Two of the four rotors on a 178 g toy quadcopter turn anticlockwise, seen from above. This is their propeller.

Datum: rotor axis, z = 0 on the collar of the adapter that carries it.

- Adapter: collar 5.6 mm across; above it a spigot 10.4 mm high, 3.8 mm across at its top with 0.6 degrees of draft, and a flat 1.5 mm from the axis. A 1.1 mm hole for a 1.4 x 5 mm tapping screw crosses it at z 6.4, square to the flat.
- Lift 0.44 N in hover at about 4,000 rpm; the drive gives up to 8.7 mN m and 4,900 rpm.
- A guard's inner face stands 85.4 mm from the axis, between z 13.5 and 18.9.
- The motor's hood below reaches z 0.9.
- It will hit walls, furniture and hands, and the user replaces it with a screwdriver.
- 200,000 a year.

Hover power falls with diameter, so the blades use the room inside the guard: they sweep 159 mm and leave about 5.9 mm for the guard to give.

Two broad blades suit the low speed. Their chord falls from 22 mm near the hub to 15 mm at the tip, and their slope from about 19 to 10 degrees, because the tip moves faster through the air. The trailing edge stays more than 6 mm above the hood.

Polypropylene bends on impact where a stiffer plastic would snap. The blades are moulded 0.7 mm thick at their edges and thicker along the middle, with tips rounded to 3 mm for the sake of hands.

The hub's socket copies the spigot and its flat with 0.1 mm of play a side, so the flat carries the torque and the screw only holds the propeller down. The screw's head bears on a small boss, 3.5 mm from the axis, and stands about 1.1 mm proud of it.

The part in CadQuery (millimetres):

```python
"""Propeller CCW. The collar's face, z = 0 in the brief, lies at z = 84.6 (HUB_Z) here."""

import math
import cadquery as cq

DRAFT = 0.6
SCREW_HEAD_D = 2.7
CLEAR_D = 1.6
BOSS_D = 3.3
ADAPTER_D = 3.8
ADAPTER_FLAT = 1.5
ADAPTER_TOP = 95
PROP_R, PROP_Z, PROP_CONING, TIP_CORNER_R = 79, 100, 4, 3
LEAD_ROOT, LEAD_TIP, TRAIL_TIP, SHOULDER, NOTCH_X = 7.6, 6.6, -8.8, (15, -14.6), 5
ROOT_DROP, TIP_DROP, BLADE_EDGE_T, BLADE_TIP_T, BLADE_HUB_T = 7.6, 2.8, 0.7, 0.75, 2.2
HUB_D, HUB_Z, HUB_HOLE_D, CROSS_SCREW_Z, CROSS_SCREW_SEAT = 6.4, 84.6, 2.4, 91, 3.5
SOCKET_PLAY = 0.1  # on each side of the adapter's spigot


def tan(degrees):
    return math.tan(math.radians(degrees))


def ease(value, start, end):
    t = min(max((value - start) / (end - start), 0), 1)
    return t * t * (3 - 2 * t)


def post(x, y, d, free, root, draft=DRAFT):
    """An upright boss or core pin: d across at its free end, thicker toward its root."""
    h = abs(root - free)
    cone = cq.Solid.makeCone(d / 2, d / 2 + h * tan(draft), h, cq.Vector(x, y, free), cq.Vector(0, 0, root - free))
    return cq.Workplane(obj=cone)


def slab(x, y, w, l, free, root, r=0, draft=DRAFT):
    """An upright rib or pocket: w by l at its free end, larger toward its root."""
    rims = []
    for z, more in ((free, 0), (root, abs(root - free) * tan(draft))):
        rim = cq.Face.makeFromWires(cq.Workplane(origin=(x, y, z)).rect(w + 2 * more, l + 2 * more).val())
        rims.append((rim.fillet2D(r + more, rim.Vertices()) if r else rim).outerWire())
    return cq.Workplane(obj=cq.Solid.makeLoft(rims, True))


def spigot(play):
    """The adapter's spigot with its flat, or with play the propeller's socket."""
    top = ADAPTER_TOP + 3 * play
    return post(0, 0, ADAPTER_D + 2 * play, top, HUB_Z).intersect(
        slab(0, -1, 10, 2 * (ADAPTER_FLAT + 1 + play), top, HUB_Z)
    )


def cross_pin(d, start, end):
    return cq.Workplane("XZ", origin=(0, start, CROSS_SCREW_Z)).circle(d / 2).extrude(start - end)


def blade(x, y):
    """Height of the blade's upper face, and its thickness, at a point of the plan."""
    r, y = abs(x), y if x >= 0 else -y
    out, twist = max(r - SHOULDER[0], 0) / (PROP_R - SHOULDER[0]), ease(r, 0, SHOULDER[0] + 1)
    lead, trail = LEAD_ROOT + (LEAD_TIP - LEAD_ROOT) * out, SHOULDER[1] + (TRAIL_TIP - SHOULDER[1]) * out
    aft = (lead - y) / (lead - trail)
    z = PROP_Z + PROP_CONING * (r / PROP_R) ** 1.5 - twist * (ROOT_DROP + (TIP_DROP - ROOT_DROP) * out) * aft * (0.45 + 0.55 * aft)
    thickest = BLADE_TIP_T + 0.4 * (1 - out) + (BLADE_HUB_T - BLADE_TIP_T - 0.4) * (1 - twist)
    return z, BLADE_EDGE_T + (thickest - BLADE_EDGE_T) * math.exp(-((y / 5.5) ** 2))


def blade_line(x, depth):
    """A line across the blade; depth 0 is its upper face, 1 its lower."""
    spots = [(y, *blade(x, y)) for y in range(-15, 16, 3)]
    return cq.Edge.makeSpline(
        [cq.Vector(x, y, z - depth * t) for y, z, t in spots], parameters=list(range(len(spots)))
    )


BLADE_STATIONS = range(-81, 82, 6)


def cross_hole():
    return cross_pin(CLEAR_D, 1, 6).union(cross_pin(SCREW_HEAD_D + 0.3, CROSS_SCREW_SEAT, 6))


sections = []
for x in BLADE_STATIONS:
    upper, lower = blade_line(x, 0), blade_line(x, 1)
    sections.append(
        cq.Wire.assembleEdges(
            [
                upper,
                cq.Edge.makeLine(upper.endPoint(), lower.endPoint()),
                lower,
                cq.Edge.makeLine(lower.startPoint(), upper.startPoint()),
            ]
        )
    )
half = [(NOTCH_X, -LEAD_ROOT), SHOULDER, (PROP_R + 0.5, TRAIL_TIP), (PROP_R - 0.5, LEAD_TIP)]
plan = cq.Sketch().polygon([*half, *((-x, -y) for x, y in half), half[0]]).vertices().fillet(TIP_CORNER_R)

propeller = (
    cq.Workplane(obj=cq.Solid.makeLoft(sections))
    .intersect(cq.Workplane("XY").placeSketch(plan).extrude(2 * PROP_Z))
    .union(post(0, 0, HUB_D, HUB_Z, PROP_Z - 1.2))
    .union(slab(0, CROSS_SCREW_SEAT - 0.75, BOSS_D, 1.6, CROSS_SCREW_Z - 2, PROP_Z - 1.2, r=0.4))  # seat of the cross screw
    .cut(spigot(SOCKET_PLAY))
    .cut(post(0, 0, HUB_HOLE_D, ADAPTER_TOP, PROP_Z + 1, 1))
    .cut(cross_hole())
)

result = propeller
```
